The operator of a wafer scrubber reads through this front layer of a stuck-on control panel, 240 × 118 mm, and works switches by bending it 0.35 mm into 13 mm square holes, together with 0.075 mm of polyester film and adhesive bonded behind it, for at most 3 N. Measured from the panel's centre, M3 screws pass at the corners of 226 × 104 mm and 19.05 mm bushes at (−87, −36.5) and (−50.5, −36.5), up to 0.25 mm out of place; the first bush needs a round-ended notch 2.5 mm wide reaching 13.5 mm left of its centre, the second a 1.5 mm nick on the lower left rim. It meets deionised water, dilute isopropyl alcohol and 15 N fingertips on the displays, must let no splash through, carries no print, and is wanted 150 times a year without cutting dies.

Clear polyester with a matt hard coat bears the water, alcohol and wiping. The sheet is unbroken over displays and keys, because any opening there would collect dirt and let splashes through to the layers behind.

Key force sets the thickness. At 0.125 mm the bonded stack is 0.2 mm, and bending it 0.35 mm into a 13 mm hole takes about 1.1 N at 4 GPa with its edge clamped, before stretch. The dish is 1.75 times as deep as the stack is thick, so stretch counts: if the edge cannot draw in, it multiplies the force by about 1 + 0.44 × 1.75² = 2.35, to 2.6 N. That is within 3 N, but a broad fingertip needs more than the point load reckoned here, so the key force has to be measured on a sample. A 0.25 mm film would make the stack 0.325 mm and raise the bending force alone to about 4.7 N, over the limit. Going thinner would make it easier to crease under a fingertip, and the 15 N press still has to be tested.

The only holes are for hardware. Screw holes of 4 mm leave 0.5 mm around M3, and 19.6 mm switch holes leave 0.275 mm around the bushes, just over the 0.25 mm fitting error. The notch and nick are as asked. A laser cuts the holes and outline after laminating, so no die is needed and the layers' edges are flush.

CAD program (CadQuery, mm):

```python
"""Face film. The wipe-clean front: one clear matt sheet, unbroken over all windows and keys. Its legends are left off."""

import math

import cadquery as cq

WIDTH, HEIGHT = 240, 118
FACE_T = 0.125  # 5 mil stock
SCREW_D, SCREW_INSET = 4, 7  # clearance for No. 6 or M3 panel screws
SWITCH_D, SWITCH_Y = 19.6, -36.5  # passes a 3/4 inch (19.05) bush with the overlay laid 0.25 off
SWITCH_X, LOCK_X = -87, -50.5
NOTCH_W, NOTCH_REACH = 2.5, 13.5  # for the left switch's locating lug
NICK_D, NICK_ANGLE = 1.5, 225  # on the rim of the key switch's hole

nick_x = LOCK_X + SWITCH_D / 2 * math.cos(math.radians(NICK_ANGLE))
nick_y = SWITCH_Y + SWITCH_D / 2 * math.sin(math.radians(NICK_ANGLE))

film = (
    cq.Workplane("XY")
    .rect(WIDTH, HEIGHT)
    .extrude(FACE_T)
    .faces(">Z")
    .workplane(origin=(0, 0, FACE_T))
    .rarray(WIDTH - 2 * SCREW_INSET, HEIGHT - 2 * SCREW_INSET, 2, 2)
    .hole(SCREW_D)
    .pushPoints([(SWITCH_X, SWITCH_Y), (LOCK_X, SWITCH_Y)])
    .hole(SWITCH_D)
    .pushPoints([(SWITCH_X - NOTCH_REACH / 2, SWITCH_Y)])
    .slot2D(NOTCH_REACH, NOTCH_W)
    .cutBlind(-FACE_T)
    .pushPoints([(nick_x, nick_y)])
    .hole(NICK_D)
)

result = film
```
